The deck plate of a patrol robot joins arm and lidar post to the frame. From the robot's centre, x aft, y to the right, angles from x toward y:
- Frame: M6 screws at x = −132, 132 and 232, y = ±125, flush on top.
- Arm foot at (195, 0): six M6 on radius 54 from 30°, 5 mm dowels on it at 0° and 120°, a 28 mm socket with four M3 on radius 20 from 45°. Peak moment 107 N m.
- Lidar post at (−190, 0): 44 mm opening, three M5 from below on radius 40 from 0°.
- Rails: M5 at (±112, ±72).
- M4 fixings: (−259, ±115), (98, ±115), (250, ±150), (−239, −87), (−131, −87), (−237, 70), (−173, 70).
- Service access: x = ±104, y = ±135, but ±100 beyond x = 86.
- A shell part passes at the nose, forward of x = −262 within y = ±110.

Room: x = ±275, y = ±170, since parts of the shell pass the plate's sides as it is lowered. 100 yearly.

The plate is a flat pattern of holes that must keep their places, so I cut it from 6061-T6 plate by laser, then drill, countersink and tap it, and ream the two dowel holes to 5 H7. It needs no bend.

Thread length sets the 8 mm thickness. The arm's moment pulls one M6 bolt with 2 × 107 / (6 × 0.054) = 660 N, and the M6 × 16 bolts, through 9 mm of foot, reach 7 mm into the plate, which gives 1.2 diameters of thread in aluminium. The foot's outer bolts lie at x = 148 and 242, within 17 mm of the frame's screw rows, but the brief's screws hold those rows only at y = ±125, 98 mm to the side of these bolts. The rows are 100 mm apart, so the peak moment lifts the plate at one of them with 107 / 0.1 = 1070 N, or 535 N a screw. The rear row is the weaker, with only 73 mm of plate between the foot's middle and the rear edge. With these screws alone, that would make 535 × 98 / (73 × 8² / 6) = 67 MPa there, far below the yield of 276 MPa, but the plate would rise by up to 1.4 mm and tilt the arm by up to 0.8°. So I add four M6 frame screws, at x = 132 and 232, y = ±60, clear of the foot's 120 mm flange. They lie only 33 mm to the side of the bolts, which leaves 535 × 33 / (73 × 8² / 6) = 23 MPa, and cuts the plate's rise to about 0.1 mm and the tilt that comes of it to about 0.06°. I ask the frame's designer for four more M6 nuts under them, like those at y = ±125.

Outside it measures 536 × 336 mm with 12 mm corners. The frame screws are countersunk, which leaves the top clear for the foot and the shell. The service opening has 8 mm corners and narrows at its rear end, so that the M4 fixings at x = 98 keep metal round them. A shallow notch in the front edge, 224 mm wide, lets the shell part through.

CAD program (build123d, mm):

```python
"""Payload plate. x and y run from the robot's centre, z up from the ground; the plate's top lies at z = 349."""

from build123d import *

X, Y, Z = Vector(1, 0, 0), Vector(0, 1, 0), Vector(0, 0, 1)
SIDES = (-1, 1)
CUT = Mode.SUBTRACT
tray_t = 2
tub_z = 88
bulkhead_xs = (-112, 112, 252)
plate_x, plate_y, plate_t = 268, 168, 8
tray_z = 250
shell_t = 4
upper_z1 = 353
nose_x = -272
nose_y = 100
cowl_y0 = 145
cowl_deck = 391
panel_screws = [(-259, 367), (-238, 449), (-114, 450), (13, 381), (98, 367)]
lidar_x = -190
box_x = 28
box_t = 3
foam_gap = 1
arm_x = 195
foot_flange_t = 12
foot_bolt_r = 54
foot_dowel = 5
CLEAR = {2.5: 2.9, 3: 3.4, 4: 4.5, 5: 5.5, 6: 6.6, 8: 9}
plate_z = upper_z1 - shell_t


def at(point, z=Z, x=None):
    return Location(Plane(point, x_dir=x, z_dir=z))


def ring(r, count, z=0, start=0, way=1):
    """Places on a bolt circle; screws there have their heads toward way * z."""
    return [Rot(0, 0, start + 360 * k / count) * at((r, 0, z), Z * way, X) for k in range(count)]


def deeper(places, by):
    return [p * Pos(0, 0, -by) for p in places]


def holes(places, d, depth, sink=0, mode=CUT):
    """Holes down from each place, with a countersink of diameter sink; bosses with mode ADD."""
    with Locations(*places):
        Cylinder(d / 2, depth, align=(Align.CENTER, Align.CENTER, Align.MAX), mode=mode)
        if sink:
            Cone(d / 2, sink / 2, (sink - d) / 2, align=(Align.CENTER, Align.CENTER, Align.MAX), mode=CUT)


def block(x0, x1, y0, y1, z0, z1, r=0, mode=Mode.ADD, plane=Plane.XY):
    with BuildSketch(plane.offset(min(z0, z1))) as s, Locations(((x0 + x1) / 2, (y0 + y1) / 2)):
        RectangleRounded(abs(x1 - x0), abs(y1 - y0), r) if r else Rectangle(abs(x1 - x0), abs(y1 - y0))
    extrude(s.sketch, abs(z1 - z0), mode=mode)


def outline(points, r=0):
    """A polygon whose corners are rounded by r, or by a third number of their own."""
    area = sum(a[0] * b[1] - b[0] * a[1] for a, b in zip(points, points[1:] + points[:1]))
    with BuildSketch() as s:
        Polygon(*[p[:2] for p in (points if area > 0 else points[::-1])], align=None)
        for p in points:
            if radius := (p[2] if len(p) > 2 else r):
                fillet(s.vertices().sort_by_distance((*p[:2], 0))[0], radius)
    return s.sketch


def prism(shape, plane, z0, z1, r=0, mode=Mode.ADD):
    sketch = outline(shape, r) if isinstance(shape, list) else shape
    extrude(plane.offset(z0) * sketch, z1 - z0, dir=plane.z_dir, mode=mode)


cleat_homes = [at((x, s * cowl_y0, upper_z1), Z, X * s) for s in SIDES for x in (panel_screws[0][0], panel_screws[-1][0])]
cleat_foot = at((0, -30, 5))
cleat_screws = [home * cleat_foot for home in cleat_homes]
deck_screws = [at((250, s * 150, upper_z1)) for s in SIDES]
box_place = at((box_x, 0, cowl_deck + foam_gap))
box_foot_z = 2 * box_t
box_feet = [at((e * 58, s * 72, box_foot_z)) for e in SIDES for s in SIDES]
post_rail = (120, 8, 8)  # half length, half width, height
post_rail_places = [at((0, f.position.Y, plate_z)) for f in box_feet[:2]]
post_rail_feet = [at((e * (post_rail[0] - 8), 0, post_rail[2])) for e in SIDES]
post_rail_screws = [home * p for home in post_rail_places for p in post_rail_feet]
post_place = at((lidar_x, 0, plate_z))
post_feet = ring(40, 3, -plate_t, 0, -1)
foot_place = at((arm_x, 0, plate_z))
foot_bolts = ring(foot_bolt_r, 6, foot_flange_t - 3, 30)
foot_dowels = ring(foot_bolt_r, 3)[:2]  # the foot goes on one way only
bulkhead_homes = [Pos(x, 0, 0) * Rot(0, 0, turn) for x, turn in zip(bulkhead_xs, (0, 180, 0))]
bulkhead_feet = [at((-20, y, plate_z)) for y in (-125, 125)]
plate_screws = [home * p for home in bulkhead_homes for p in bulkhead_feet]
arm_frame_screws = [home * at((-20, y, plate_z)) for home in bulkhead_homes[1:] for y in (-60, 60)]  # they hold the plate down beside the arm's foot
flange_t, flange_ear, controller_x, controller_z = 3, 6, -20, 13
UNITS = dict(computer=(at((-30, -68, tray_z + tray_t)), (116, 118, 58)),
             router=(at((66, -68, tray_z + tray_t)), (56, 110, 28)),
             converter_24=(at((66, 35, tray_z + tray_t), Z, Y), (52, 42, 24)),
             converter_12=(at((66, 102, tray_z + tray_t), Z, Y), (52, 42, 24)),
             driver=(at((146, -61, tub_z)), (76, 150, 34)),
             contactor=(at((126, 98, tub_z)), (42, 50, 58)),
             contactor_2=(at((170, 98, tub_z)), (42, 50, 58)),
             fuse=(at((209, 98, tub_z)), (28, 60, 28)),
             resistor=(at((210, -112, tub_z)), (28, 50, 16)),
             relay=(at((150, 44, tub_z), Z, Y), (28, 48, 28)),
             safety=(at((-185, -87, plate_z), Z, Y), (70, 96, 23)),
             breaker=(at((-205, 70, plate_z), Z, Y), (36, 52, 34)),
             controller=(box_place * Pos(controller_x, 0, controller_z), (100, 104, 66)))
ON_PLATE = ["safety", "breaker"]
unit_feet = {name: [at((0, s * (size[1] / 2 + flange_ear), flange_t)) for s in SIDES] for name, (place, size) in UNITS.items()}
unit_screws = {name: [UNITS[name][0] * p for p in feet] for name, feet in unit_feet.items()}
arm_socket_d = 28
arm_socket_feet = ring(20, 4, flange_t, 45)


def service_opening(x0, x1):
    """The service opening's outline; it narrows at its rear end, between the M4 fixings at x = 98."""
    half = [(x0, -135), (86, -135), (86, -100), (x1, -100)]
    return outline(half + [(x, -y) for x, y in half[::-1]], 8)


with BuildPart() as p:
    block(-plate_x, plate_x, -plate_y, plate_y, plate_z - plate_t, plate_z, 12)
    holes(plate_screws + arm_frame_screws, CLEAR[6], plate_t, sink=13.6)
    holes(deeper([foot_place * f for f in foot_bolts], foot_flange_t - 3), 6, plate_t)
    holes([post_place * f for f in post_feet], CLEAR[5], plate_t)
    holes(deeper(post_rail_screws, post_rail[2]), 5, plate_t)
    holes(deeper(cleat_screws, cleat_foot.position.Z + shell_t) + deeper(deck_screws, shell_t), 4, plate_t)
    holes(deeper([s for name in ON_PLATE for s in unit_screws[name]], flange_t), 4, plate_t)
    holes([foot_place * d for d in foot_dowels], foot_dowel, plate_t)
    holes([post_place], 44, plate_t)
    holes([foot_place], arm_socket_d + 0.5, plate_t)
    holes(deeper([foot_place * f for f in arm_socket_feet], flange_t), 3, plate_t)
    prism(service_opening(-104, 104), Plane.XY, plate_z - plate_t, plate_z, mode=CUT)
    block(-plate_x - 10, nose_x + 11, -nose_y - 12, nose_y + 12, plate_z - plate_t, plate_z, 4, CUT)  # the shell part at the nose passes here

result = p.part
```
